A mower's faceted steel shell overhangs at the shoulders. A panel on each side must close the undercut between nose and shoulder, while a drive motor passes through it. Points are (rearward from the motor's axis, outward from the machine's middle, above ground).

- Front edge, on the shell's nose: (−95, 258, 366) to (−135, 224, 313).
- Upper edge, on the shoulder: (−95, 258, 366) to (87, 281, 359).
- Inboard, the shell's side wall has its outer face at 224.
- The motor lies crosswise at height 288 and is 100 in diameter. It stays on the frame when the shell is lifted straight off.
- Only hands, branches and rain load the panel.
- It shows, so seams must close neatly.
- 600 a year, left and right.

The two given edges fix a plane, so the panel can stay flat: 1.2 mm DC01, laser-cut without a bend, and welded along nose and shoulder and, behind the arch, to the side wall. Being flat, the same blank turned over serves the other side.

The lower edge runs from the nose back to a corner 67 mm behind the motor and 258 mm up, beside the side wall. There the overhang has closed.

The motor needs an arch that is open below, because the shell is lowered over it. The cut is 114 mm wide with a round top, which leaves 7 mm beside the 100 mm can for coating, jig errors and a slightly crooked lift. Its crest is 357 mm above ground, 19 mm over the can.

Behind the arch the panel ends in a tongue, 11 mm wide at its foot and 20 mm wide 50 mm further up. With only the shoulder to hold it, that is too weak for hands and branches: 20 N pulling outward at the foot gives 20 × 50 / (20 × 1.2² / 6) = 208 MPa, and DC01 yields at about 200. So the whole 11 mm foot is welded to the side wall that it touches. The same pull then bends the tongue most about halfway up its 115 mm: 20 × 115 / 4 / (20 × 1.2² / 6) = 120 MPa, taking both ends as free to turn.

The free edges, the arch included, are brushed to 0.3 mm, since hands take hold there when the shell comes off. Only the 11 mm edge of the tongue's foot is left sharp; its weld covers it.

The part in build123d (millimetres):

```python
"""Cheek."""

import math
from build123d import *

EDGE_BREAK, NOTCH_L = 0.3, 15  # on all cut edges longer than NOTCH_L, also those that are welded
SPROCKET_X = -292
RAIL = 50
RAIL_Y = 252
RAIL_IN = RAIL_Y - RAIL / 2
SHELL_T = 1.2
TAB_T = 3
TAB_PLAY = 0.3
WALL_Y = RAIL_IN - TAB_T - TAB_PLAY
SHELL_Z = 410
NOSE = (-427, WALL_Y, 313)
BROW = (-387, 258, 366)
CROWN, RIDGE = (-106, 237, SHELL_Z), (135, 258, SHELL_Z)
SHOULDER_EDGE = [(-205, 281), (-30, 286), (95, 301, 90), (165, 335, 90)]  # its lower edge from above
ARCH_R, ARCH_TOP = 57, 357


def outline(plane, *corners):
    """A sketch through corners (x, y), or (x, y, radius) where it is rounded."""
    with BuildSketch(plane) as sketch:
        Polygon(*[corner[:2] for corner in corners], align=None)
        for x, y, radius in (corner for corner in corners if len(corner) == 3):
            fillet(sketch.vertices().sort_by_distance((x, y, 0))[0], radius)
    return sketch.sketch


def facet(a, b, c):
    """The plane of a facet on the right side through three corners, looking outward."""
    normal = (Vector(b) - Vector(a)).cross(Vector(c) - Vector(a))
    return Plane(a, x_dir=Vector(b) - Vector(a), z_dir=normal if normal.Y > 0 else -normal)


def over(plane, x, y):
    """The point of a plane over (x, y)."""
    return plane.origin + Vector(x - plane.origin.X, y - plane.origin.Y, -((x - plane.origin.X) * plane.z_dir.X + (y - plane.origin.Y) * plane.z_dir.Y) / plane.z_dir.Z)


def flat(plane, point):
    return tuple(plane.to_local_coords(Vector(point)))[:2]


SHOULDER = facet(CROWN, RIDGE, BROW)
CHEEK = facet(BROW, over(SHOULDER, *SHOULDER_EDGE[0]), NOSE)


def cheek_blank():
    """Undercuts the shoulder beside the nose, and arches over the travel motor. The short foot behind the arch is welded to the side wall.
    Drawn flat, for the right side: the origin is the upper front corner, x runs rearward along the upper edge, y down the panel and z outward.
    The constants above count x from the machine's own datum, where the motor's axis is at SPROCKET_X."""
    normal, end = CHEEK.z_dir, SHOULDER_EDGE[0][0]
    uphill = Vector(0, -normal.Z, normal.Y).normalized()
    crest = Vector(SPROCKET_X, BROW[1] - ((SPROCKET_X - BROW[0]) * normal.X + (ARCH_TOP - BROW[2]) * normal.Z) / normal.Y, ARCH_TOP)
    with BuildPart() as cheek:
        extrude(outline(Plane.XY, *[flat(CHEEK, corner) for corner in (BROW, NOSE, over(CHEEK, end - 20, WALL_Y), over(SHOULDER, *SHOULDER_EDGE[0]))]), amount=SHELL_T)
        with BuildSketch():
            SlotCenterPoint(flat(CHEEK, crest - uphill * 150), flat(CHEEK, crest - uphill * ARCH_R), 2 * ARCH_R)
        extrude(amount=SHELL_T, mode=Mode.SUBTRACT)
    return cheek.part


blank = cheek_blank()
t = SHELL_T

cuts = blank.faces().filter_by(lambda face: math.isclose(face.area, t * (face.outer_wire().length / 2 - t), rel_tol=0.01))
burrs = []
for skin in blank.faces().filter_by(GeomType.PLANE) - cuts:
    plate = Solid.extrude(skin, skin.normal_at() * -t)
    rim = [edge for edge in skin.edges() if edge in cuts.edges() and edge.length > NOTCH_L and not edge.is_closed]
    burrs += (plate - plate.chamfer(EDGE_BREAK, None, rim)).solids() if rim else []
with BuildPart() as piece:
    add(blank)
    add(burrs, mode=Mode.SUBTRACT)

result = piece.part
```
